A humanoid's arm hangs from its shoulder roll motor by this link. The origin is where the roll axis (y, rearward) meets the arm's twist axis (z, up).

- Roll output: a face at y = -28, looking forward. Twist output: a face at z = -61, looking up. Each has a 10 mm pilot, six M3 × 14 screws on a 22 mm circle that need a 2 mm grip, and a 2 mm dowel at 11 mm radius, toward +z and +y respectively.
- The roll motor and its holder fill a radius of 32 mm, and 44 mm toward the trunk, from y = -28 to 33.5. The link turns round them.
- A rear bearing cheek bolts on at y = 34 with two M3 screws at x = ±9, z = -57.5.
- A cosmetic cap is held in front by two M2.5 screws at x = ±11, z = -27.
- Either motor, or the shoulder's pitch motor, can load the link with 36 N m.
- 600 a year, used indoors.

The two output faces stand at right angles, so the link is an L: an upright plate on the roll motor and a foot over the twist motor. It is milled in one piece from 7075-T6 and anodised, which keeps both faces true to each other without a joint.

The plate is 5.5 mm thick and pear-shaped, 42 mm wide round the roll output and broader below. The foot is 7 mm thick and up to 60 mm wide. It runs back to y = 34, where its end face takes the cheek's screws in threads 8 mm deep. Its top lies at z = -54, 22 mm clear of the motor's holder.

Plate and foot meet over 42 × 5.5 mm. If the plate alone took 36 N m fore and aft, it would see 36,000 / 212 = 170 MPa there, about a third of yield. The rear cheek takes a share of that.

Counterbores leave the 2 mm grip and sink the screw heads, so the cap can lie flat.

The model, in build123d:

```python
"""Shoulder yoke. A pear-shaped plate on the roll output, and a round foot that the arm twists under."""

import math
from dataclasses import dataclass
from build123d import *

TWIST_DROP = 61
PITCH = {2: 0.4, 2.5: 0.45, 3: 0.5, 4: 0.7, 5: 0.8, 6: 1, 8: 1.25}  # ISO 261
CLEAR = {2: 2.4, 2.5: 2.9, 3: 3.4, 4: 4.5, 5: 5.5, 6: 6.6}  # ISO 273
SINK = {2: 4.3, 2.5: 5.1, 3: 5.9, 4: 7.4, 5: 9.2, 6: 11}  # counterbores
LEAD = 0.4
SMALL_PLUG_X = 5.75


def socket_pair(kind, mouth, y):
    return ("J1", kind, mouth, y), ("J2", kind, mouth, -y)


@dataclass(frozen=True)
class Drive:
    """One size of actuator. Its axis is z, its output face z = 0, its sockets face +x."""
    name: str
    d: float  # housing
    race: float  # bore of the crossed roller bearing
    ring_d: float  # bearing ring
    ring_pcd: float
    ring_m: float
    ring_screws: int
    out_pcd: float  # output: six screws, a pilot and a dowel
    out_m: float
    out_screw: float
    grip: float  # of a link under those screws
    pilot: float
    dowel: float
    back_pcd: float  # rear face: four mounting screws, two cap screws and a centre pin
    back_m: float
    pin: float
    gears: float  # length of the gear train
    gear_d: float  # over the gear ring
    teeth_d: float  # its pitch circle
    stages: tuple  # from the output back: ratio, planets, their width and their pins
    bore: float  # of the motor case
    stator_d: float  # the rotor runs round it
    hub_d: float  # of the end shield, inside the stator
    stack: float  # of the stator's iron
    front_bearing: str
    rear_bearing: str
    shank: float  # of the sun gear
    stem: float  # of the output's encoder
    board_d: float
    phase_step: float  # between the stator's pins
    bay: float  # width of the notch for the sockets
    sockets: tuple  # reference, kind, and the place of the mouth on the board
    rated: float
    peak: float
    ears: bool = False  # held by a flange round its waist
    boss: float = 0  # on the cap, round the centre pin

    ratio = property(lambda a: round(math.prod(stage[0] for stage in a.stages)))
    mouth = property(lambda a: min(x for _, _, x, _ in a.sockets))
    floor = property(lambda a: GEAR_TOP - a.gears)  # of the gear case
    motor_top = property(lambda a: a.floor - GEAR_WALL)
    web_top = property(lambda a: a.motor_top - SPIN_GAP)  # of the rotor shaft
    hub_top = property(lambda a: a.web_top - WEB_T - 0.6)
    iron_top = property(lambda a: a.web_top - WEB_T - SPIN_GAP - END_TURN)
    shield_top = property(lambda a: a.iron_top - a.stack - END_TURN - 0.2)
    shield_back = property(lambda a: a.shield_top - SHIELD_T)
    shaft_end = property(lambda a: a.shield_back - SPIN_GAP - CODE_T)
    board_z = property(lambda a: a.shaft_end - SENSOR_H - SENSOR_GAP)
    rim = property(lambda a: round(a.board_z + CAP_PILOT, 1))  # where end shield and cap meet
    tail = property(lambda a: a.rim + SHIELD_T)  # where housing and end shield meet
    length = property(lambda a: CAP_DEPTH - a.rim)
    plate_d = property(lambda a: a.d + 0.8)  # of a link's round plate behind it
    output_bearing = property(lambda a: (a.race, a.race + RACE_SECTION, RACE_W))


RACE_W = 8
RACE_SECTION = 16
GEAR_TOP = -14
CAP_DEPTH = 9.5
CAP_PILOT = 1.2
GEAR_WALL = 2
SPIN_GAP = 0.4
WEB_T = 1.4
END_TURN = 1.5
SHIELD_T = 2
CODE_T = 1.5
SENSOR_H = 0.9
SENSOR_GAP = 0.5
SMALL = Drive("Small", d=55, race=30, ring_d=55, ring_pcd=50.6, ring_m=2, ring_screws=12, out_pcd=22, out_m=3, out_screw=14, grip=2, pilot=10, dowel=2,
              back_pcd=49, back_m=3, pin=8, gears=11, gear_d=42, teeth_d=38.4, stages=((4, 4, 5.5, 5), (9, 3, 3.9, 3)),  # module 0.4: 96 teeth, suns of 32 and 12
              bore=43, stator_d=37, hub_d=20, stack=10, front_bearing="6700", rear_bearing="MR128", shank=6, stem=1.5,
              board_d=42, phase_step=8, bay=25, sockets=socket_pair("Nano-Fit", 19.5, SMALL_PLUG_X), rated=12, peak=36)
BACK_T, CHEEK_T, RUN = 5, 6, 1  # plate behind a small motor, cheeks, gap between links
PEAR = [(0, 0, 21), (-21, -43, 11), (21, -43, 11)]
YOKE_BASE, CAP_SCREWS, CHEEK_SPAN = 7, [(x, -27) for x in (-11, 11)], 18
X, Y, Z = Vector(1, 0, 0), Vector(0, 1, 0), Vector(0, 0, 1)
ACROSS = {"x": (Plane.YZ, X), "y": (Plane.XZ, Y), "z": (Plane.XY, Z)}
CUT = Mode.SUBTRACT


def polar(r, angle, centre=(0, 0)):
    return centre[0] + r * math.cos(math.radians(angle)), centre[1] + r * math.sin(math.radians(angle))


def bolt_circle(pcd, count, start=0, centre=(0, 0)):
    return [polar(pcd / 2, start + 360 * k / count, centre) for k in range(count)]


def disc(d, at=(0, 0)):
    return Pos(*at) * Face(Wire.make_circle(d / 2))


def closed(arcs):
    """A face from arcs (start, middle, end) and corners (one point), joined by lines."""
    edges = []
    for this, following in zip(arcs, arcs[1:] + arcs[:1]):
        if len(this) == 3:
            edges.append(Edge.make_three_point_arc(*this))
        if (this[-1] - following[0]).length > 1e-6:
            edges.append(Edge.make_line(this[-1], following[0]))
    return Face(Wire(edges))


def outline(corners):
    """A polygon of (u, v) or (u, v, corner radius)."""
    points, arcs = [Vector(*c[:2]) for c in corners], []
    for k, corner in enumerate(corners):
        p, r = points[k], corner[2] if len(corner) > 2 else 0
        a, b = (points[k - 1] - p).normalized(), (points[(k + 1) % len(points)] - p).normalized()
        half = math.acos(max(-1, min(1, a.dot(b)))) / 2
        arcs.append([p + a * (r / math.tan(half)), p + (a + b).normalized() * (r / math.sin(half) - r), p + b * (r / math.tan(half))] if r else [p])
    return closed(arcs)


def belt(circles):
    """The outline that runs anticlockwise round circles (u, v, r); it passes a negative radius on the inside."""
    normals, arcs = [], []
    for a, b in zip(circles, circles[1:] + circles[:1]):
        normals.append(math.atan2(b[1] - a[1], b[0] - a[0]) - math.acos((a[2] - b[2]) / math.dist(a[:2], b[:2])))
    for k, (u, v, r) in enumerate(circles):
        sweep = (normals[k] - normals[k - 1]) % math.tau - (math.tau if r < 0 else 0)
        arcs.append([Vector(*polar(r, math.degrees(normals[k - 1] + sweep * t), (u, v))) for t in ((0, 0.5, 1) if r else (0,))])
    return closed(arcs)


def prism(sketch, axis, a, b, mode=Mode.ADD):
    """Extrudes faces along an axis from a to b; they are drawn on the two other axes, in their order."""
    plane, way = ACROSS[axis]
    faces = sketch if isinstance(sketch, list) else [sketch]
    return extrude([Pos(way * min(a, b)) * (plane * f) for f in faces], amount=abs(b - a), dir=way, mode=mode)


def turned(profile, axis="z", places=((0, 0),), mode=Mode.ADD):
    """Revolves (radius, height[, corner radius]) about an axis through each of the places."""
    plane, way = ACROSS[axis]
    section = Plane((0, 0, 0), x_dir=plane.x_dir, z_dir=plane.x_dir.cross(way)) * (profile if isinstance(profile, Face) else outline(profile))
    solid = revolve(section, Axis((0, 0, 0), way), mode=Mode.PRIVATE).solid()
    solids = [Pos(plane.from_local_coords(p)) * solid for p in places]
    add(solids, mode=mode)
    return solids


def holes(axis, places, d, a, b):
    prism([disc(d, p) for p in places], axis, a, b, CUT)


def seat(axis, at, d, mouth, end):
    """A bore with a lead-in at its mouth."""
    s = math.copysign(1, end - mouth)
    turned([(0, mouth), (d / 2 + LEAD, mouth), (d / 2, mouth + s * LEAD), (d / 2, end), (0, end)], axis, [at], CUT)


def tapped(axis, places, m, mouth, depth):
    """Blind threads; the core hole goes three pitches deeper. The sign of depth is the way in."""
    core, end = (m - PITCH[m]) / 2, mouth + depth + math.copysign(3 * PITCH[m], depth)
    turned([(0, mouth), (m / 2, mouth), (m / 2, mouth + depth), (core, mouth + depth), (core, end), (0, end)], axis, places, CUT)


def sunk(axis, places, m, under, head, top):
    """Clearance holes from the face that is clamped to the screw's head, and counterbores on to the top."""
    turned([(0, under), (CLEAR[m] / 2, under), (CLEAR[m] / 2, head), (SINK[m] / 2, head), (SINK[m] / 2, top), (0, top)], axis, places, CUT)


def output_seat(a, axis, at, face, top, dowel):
    """Where a link sits on an actuator's output: pilot bore, six sunk screws, and a dowel hole at that angle."""
    seat(axis, at, a.pilot, face, top)
    sunk(axis, bolt_circle(a.out_pcd, 6, dowel + 30, at), a.out_m, face, face + math.copysign(a.grip, top - face), top)
    holes(axis, [polar(a.out_pcd / 2, dowel, at)], a.dowel, face, top)


YOKE_FRONT, YOKE_REAR = -SMALL.length / 2, SMALL.length / 2 + BACK_T + RUN
YOKE_SCREWS = [(s * CHEEK_SPAN / 2, YOKE_BASE / 2 - TWIST_DROP) for s in (1, -1)]

front = YOKE_FRONT - CHEEK_T + 0.5
with BuildPart() as part:
    prism(belt(PEAR), "y", front, YOKE_FRONT)
    prism(outline([(-21, front), (21, front), (21, -26, 5), (30, -12, 25), (30, 14, 25), (15, YOKE_REAR), (-15, YOKE_REAR), (-30, 14, 25), (-30, -12, 25), (-21, -26, 5)]),
          "z", -TWIST_DROP, YOKE_BASE - TWIST_DROP)
    output_seat(SMALL, "y", (0, 0), YOKE_FRONT, front, 90)
    output_seat(SMALL, "z", (0, 0), -TWIST_DROP, YOKE_BASE - TWIST_DROP, 90)
    holes("y", CAP_SCREWS, 2.5, front, YOKE_FRONT)
    tapped("y", YOKE_SCREWS, 3, YOKE_REAR, -8)

result = part.part
```
